Stacked 220 deep, this sheet forms the iron core of a twelve-coil servo motor stator, which makes 660,000 sheets a year. The core is gripped by a housing on its 140 mm outside and surrounds a ten-pole rotor 84.5 mm across that turns at 1,500 rpm with up to 64 Nm. Each tooth takes 44 turns of 1.12 x 1.4 mm flat wire over 0.25 mm of insulation, laid by a needle that needs a 9 mm opening, although the running slot should be under 4 mm; an end cap locates on each tooth by two 2.3 mm pegs, 65.5 mm from the motor's axis along the tooth and 3 mm to either side of its middle.

The needle wants a wide slot and the rotor a narrow one, so the sheet has to open. It is stamped as a chain of twelve segments joined by eleven hinges, each 0.6 mm of metal left outside a 1.2 mm hole. Opened 15 degrees at each hinge, the 3.6 mm slot gap grows to about 10.

The cuts through the yoke are sheared, not slotted, so the joints close with almost no gap for the flux. A 1 mm tongue in each cut brings neighbours back into line. The twelfth joint ends in an open groove for a weld.

The bore is 86 mm, clear of the rotor by 0.75 all round. Parallel teeth 12.5 mm wide keep the coil layers straight. At 1,500 rpm the field alternates at 125 Hz, low enough for 0.5 mm sheet; thinner sheet would mean more strokes for every core. A progressive die makes all of it.

CAD program (CadQuery, mm):

```python
"""Stator lamination. A chain of twelve segments, teeth on +X and every 30 degrees, that hang together by eleven thin hinges at the rim.

The bonded stack is opened 15 degrees at each hinge, which widens the slot gaps to 10 and the lanes between the coils to 5 for the winding needle.
Each tooth is wound by itself; then the chain is closed on a mandrel and laser-welded in the groove of the twelfth joint."""

from math import cos, radians, sin, tan
import cadquery as cq

teeth = 12
stator_od = 140
stator_bore = 86
stator_sheet = 0.5
tooth_w, slot_gap, slot_floor, shoe_root = 12.5, 3.6, 62.8, 45.4
peg_x = 65.5
peg_pitch = 6
peg_hole = 2.4
hinge_w, hinge_hole, tongue_r, tongue_h, weld_groove, cut_w = 0.6, 1.2, 65.5, 1, 2, 0.02


def turned(point, angle):
    """A point (x, y) turned about the origin."""
    c, s = cos(radians(angle)), sin(radians(angle))
    return point[0] * c - point[1] * s, point[0] * s + point[1] * c


def lean(depth, angle):
    return depth * tan(radians(angle))


half_slot = 180 / teeth


def slot_side():
    """The tooth's side in the slot that lies on +X, from the shoe to the floor."""
    x, y = turned((shoe_root, -tooth_w / 2), half_slot)
    return [(u, y + lean(u - x, half_slot)) for u in (x, slot_floor)]


shoe_back = slot_side()[0][0]


def slot_points():
    side = [(stator_bore / 2 - 2, slot_gap / 2), (shoe_back, slot_gap / 2), *slot_side()]
    return [(x, -y) for x, y in side] + side[::-1]


slot_angles = [half_slot * (2 * k + 1) for k in range(teeth)]
pegs = [(peg_x, side * peg_pitch / 2) for side in (1, -1)]
peg_places = [turned(p, a - half_slot) for a in slot_angles for p in pegs]
cut_ends = [(stator_od / 2 - weld_groove / 4, weld_groove)] + [(stator_od / 2 - hinge_w - hinge_hole / 2, hinge_hole)] * (teeth - 1)


def yoke_cut(r, d):
    """The sheared line between two segments, with its tongue, from the slot on +X into the hole at r."""
    return [(slot_floor - 0.1, 0), (tongue_r - tongue_h, 0), (tongue_r, tongue_h), (tongue_r + tongue_h, 0), (r - d / 2 + 0.1, 0)]


slot = (
    cq.Workplane("XY")
    .polyline(slot_points())
    .close()
    .extrude(stator_sheet)
    .edges("|Z")
    .filter(lambda e: abs(e.Center().y) > slot_gap / 2 + 0.1)
    .fillet(0.5)
)

sheet = (
    cq.Workplane("XY")
    .circle(stator_od / 2)
    .circle(stator_bore / 2)
    .pushPoints(peg_places)
    .circle(peg_hole / 2)
    .extrude(stator_sheet)
)

for angle, (r, d) in zip(slot_angles, cut_ends):
    cut = yoke_cut(r, d)
    hole = cq.Workplane("XY").center(r, 0).circle(d / 2).extrude(stator_sheet)
    shear = (
        cq.Workplane("XY")
        .polyline(cut + [(x, y - cut_w) for x, y in cut[::-1]])
        .close()
        .extrude(stator_sheet)
    )
    for tool in (slot, hole, shear):
        sheet = sheet.cut(tool.rotate((0, 0, 0), (0, 0, 1), angle))

result = sheet
```
